Background: a drone's camera and hood, 20 g together, float on four of these so that motor vibration doesn't reach the picture.
- Below: a 2 mm plate with a 3 mm hole.
- Above: a 2 mm flange with a 3 mm hole in line with it, its underside 4.5 mm over the plate's top face.
- No screw may bridge the two; the part must hold itself in both holes and be fitted by hand with a simple pin tool.
- In hover the rotors turn at 500 Hz. The floating head's own frequency should be below 150 Hz.
- A bump puts 10 N on the head, shared by four; about 1 mm of travel is free.
- Indoor temperatures.
- Quantity: 20,000 a year.

Below 150 Hz with 5 g on each damper means less than 4.4 N/mm. I aim for 3 N/mm, which gives about 123 Hz, and 0.8 mm of travel under a steady 10 N; a sudden bump can use up the free 1 mm. Soft silicone, 30 Shore A, does that as a hollow ball 6.2 across with a 3 mm hollow, to be confirmed on samples.

Each end has a neck 3 across and 2 long, filling its hole, and a head 5 across and 1.5 high that can't slip back by itself. The lower head is domed to lead through the plate. A bore runs the full length, so a pin can stretch the necks thin while the heads are drawn through.

The part is compression moulded, with the halves parting along its axis. A bulbed pin forms bore and hollow. The upper bore is 1.4 mm and the lower one 2 mm, because the 3 mm bulb must leave that way: the rubber stretches by half as it is stripped.

The model, in OpenSCAD:

```openscad
// Damper. Stands on the plate's top face. The domed head leads through the plate.

$fn = 96;

PLATE_T = 2;
DAMPER_HOLE = 3;
DAMPER_GAP = 4.5;
FLANGE_T = 2;
BALL_D = 6.2;
DAMPER_HEAD = 5;
DAMPER_HEAD_H = 1.5;
DAMPER_BORE = 1.4;
// the hollow ball, of 30 Shore A, gives 1 mm under 3 N, so the head floats at 125 Hz or less, under the rotors' 500
BALL_SEAT = 4;
BALL_HOLLOW = 3;
BALL_END = 0.6;
DAMPER_MOUTH = 2;  // the lower bore, which stretches over the hollow's core as the damper is stripped

neck = DAMPER_HOLE / 2;
head = DAMPER_HEAD / 2;
seat = BALL_SEAT / 2;
tip = DAMPER_MOUTH / 2 + 0.3;
low = -PLATE_T - DAMPER_HEAD_H;
top = DAMPER_GAP + FLANGE_T;
high = top + DAMPER_HEAD_H;
eps = 0.01;

// The points of the short arc from a to b, counterclockwise.
function arc(a, b, r, steps = 24) =
    let (
        h = (b - a) / 2,
        l = norm(h),
        c = (a + b) / 2 + [-h.y, h.x] / l * sqrt(r * r - l * l),
        start = atan2(a.y - c.y, a.x - c.x),
        sweep = 2 * asin(l / r)
    )
    [for (i = [0:steps]) let (t = start + sweep * i / steps) c + r * [cos(t), sin(t)]];

// The outer corner b, between a and c, rounded. The outline runs counterclockwise.
function fillet(a, b, c, r) =
    let (
        u = (a - b) / norm(a - b),
        v = (c - b) / norm(c - b),
        t = r / tan(acos(u * v) / 2)
    )
    arc(b + t * u, b + t * v, r);

// The two bores, and the hollow in the ball, which tapers into the lower one.
module damper_room() {
    bore = DAMPER_BORE / 2;
    mouth = DAMPER_MOUTH / 2;
    hollow = BALL_HOLLOW / 2;
    roof = DAMPER_GAP - BALL_END;
    rotate_extrude()
        polygon([
            [0, low - eps],
            [mouth, low - eps],
            [mouth, BALL_END],
            each fillet([mouth, BALL_END], [hollow, 2 * BALL_END], [hollow, roof], 0.5),
            each fillet([hollow, 2 * BALL_END], [hollow, roof], [bore, roof], 0.5),
            [bore, roof],
            [bore, high + eps],
            [0, high + eps]
        ]);
}

module damper_body() {
    bulge = BALL_D / 2 - seat;
    ball_r = (pow(DAMPER_GAP / 2, 2) + pow(bulge, 2)) / (2 * bulge);
    rotate_extrude()
        polygon([
            [0, low],
            each arc([tip, low], [head, -PLATE_T - 0.3], head),
            [head, -PLATE_T],
            [neck, -PLATE_T],
            [neck, 0],
            each arc([seat, 0], [seat, DAMPER_GAP], ball_r, 48),
            [neck, DAMPER_GAP],
            [neck, top],
            [head, top],
            each fillet([head, top], [head, high], [0, high], 0.5),
            [0, high]
        ]);
}

difference() {
    damper_body();
    damper_room();
}
```
